Staff turn this piece by hand, often in wet gloves, to clamp a dispensing pump onto a reagent bottle, and ease it again to aim the spout. Measured from the bottle's rim, it engages a GL45 thread (45 x 4 mm) that runs 17.5 mm down, within the 24 mm free there; above the rim it must turn freely round the pump's 38.6 mm journal, captive between a 42 mm flange whose top is at 6 mm and a 51 mm shoulder at 9.3 mm. It is tightened to about 1.5 N m, meets splashes of acid and solvent, and is steamed at 121 °C for 20 minutes; 8,000 are needed a year.

A captive nut does this job: a threaded skirt with an inward lip that pulls the flange down. The lip is 3 mm thick in a 3.3 mm gap, and its 39 mm hole leaves 0.4 mm on the journal, so the collar turns freely. At friction 0.2, 1.5 N m gives 1,500 / (21.5 × 0.23 + 20.2 × 0.2) = 167 N. Spread over 183 mm² of lip, that is 0.9 N/mm².

Polypropylene stands the steam and splashes, and is injection moulded on an unscrewing core. The skirt reaches 16 mm below the rim, which gives four turns of thread.

Fourteen ribs, 1.5 mm proud, give wet gloves a grip. Behind them the section would be 6.8 mm thick and would sink. Pockets from below leave about 2.7 mm on each side, and also keep the collar from turning while the core unscrews. A groove from above thins the upper part and drains through the pockets.

The part in CadQuery (millimetres):

```python
"""Collar. Its origin lies at its foot, 16 mm below the bottle's rim, with z up; COLLAR_Z and COLLAR_TOP are heights above the bottle's base."""

from math import cos, radians, sin, tan
import cadquery as cq

DRAFT = 0.6  # degrees
SLOPE = tan(radians(DRAFT))
PLAY = 0.4  # on the diameter, between mouldings
COLLAR_Z, COLLAR_TOP = 207, 232
GL45 = 45
COLLAR_D, COLLAR_LIP = 55.6, 3
RIBS, RIB_R, RIB_PROUD, RIB_H = 14, 3.6, 1.5, 16.5
COLLAR_CORE_R, COLLAR_CORE_W, COLLAR_GROOVE_H, COLLAR_POCKET_ARC = 25.9, 1.4, 8.5, 17
JOURNAL_D = 38.6


h = COLLAR_TOP - COLLAR_Z
collar = cq.Workplane("XY").circle(COLLAR_D / 2).extrude(h, taper=DRAFT)

rib = (
    cq.Workplane("XZ")
    .moveTo(0, 0)
    .lineTo(RIB_R + RIB_H * SLOPE, 0)
    .lineTo(RIB_R, RIB_H)
    .threePointArc((RIB_R * cos(radians(45)), RIB_H + RIB_R * sin(radians(45))), (0, RIB_H + RIB_R))
    .close()
    .revolve(360, (0, 0, 0), (0, 1, 0))
    .rotate((0, 0, 0), (0, 0, 1), 180)
)
ribs = (
    cq.Workplane("XY")
    .polarArray(COLLAR_D / 2 + RIB_PROUD - RIB_R, 0, 360, RIBS)
    .eachpoint(lambda loc: rib.val().moved(loc))
)
collar = collar.union(ribs)

# GL45 cap thread
thread = cq.Workplane("XY").circle(GL45 / 2).extrude(h - COLLAR_LIP).faces(">Z").edges().fillet(1)
journal = cq.Workplane("XY").circle((JOURNAL_D + PLAY) / 2).extrude(h)
collar = collar.cut(thread).cut(journal)

# A groove from above keeps the wall thin, and drains through the pockets behind the ribs
r, w, floor = COLLAR_CORE_R, COLLAR_CORE_W / 2, h - COLLAR_GROOVE_H
groove = (
    cq.Workplane("XZ")
    .polyline([(r - w - 0.2, h), (r + w - 0.2, h), (r + w - 0.3, floor), (r - w - 0.1, floor)])
    .close()
    .revolve(360, (0, 0, 0), (0, 1, 0))
)
collar = collar.cut(groove)

pocket_h = floor + 0.1
w_top = w - pocket_h * SLOPE
pocket = (
    cq.Workplane("XZ")
    .polyline([(r - w, 0), (r + w, 0), (r + w_top, pocket_h), (r - w_top, pocket_h)])
    .close()
    .revolve(COLLAR_POCKET_ARC, (0, 0, 0), (0, 1, 0))
    .rotate((0, 0, 0), (0, 0, 1), -COLLAR_POCKET_ARC / 2)
)
pocket_end = (
    cq.Workplane("XZ", origin=(r, 0, 0))
    .polyline([(0, 0), (w, 0), (w_top, pocket_h), (0, pocket_h)])
    .close()
    .revolve(180, (0, 0, 0), (0, 1, 0))
    .rotate((0, 0, 0), (0, 0, 1), COLLAR_POCKET_ARC / 2)
)
pocket = pocket.union(pocket_end).union(pocket_end.mirror("XZ"))
pockets = (
    cq.Workplane("XY")
    .polarArray(0, 0, 360, RIBS)
    .eachpoint(lambda loc: pocket.val().moved(loc))
)
result = collar.cut(pockets)
```
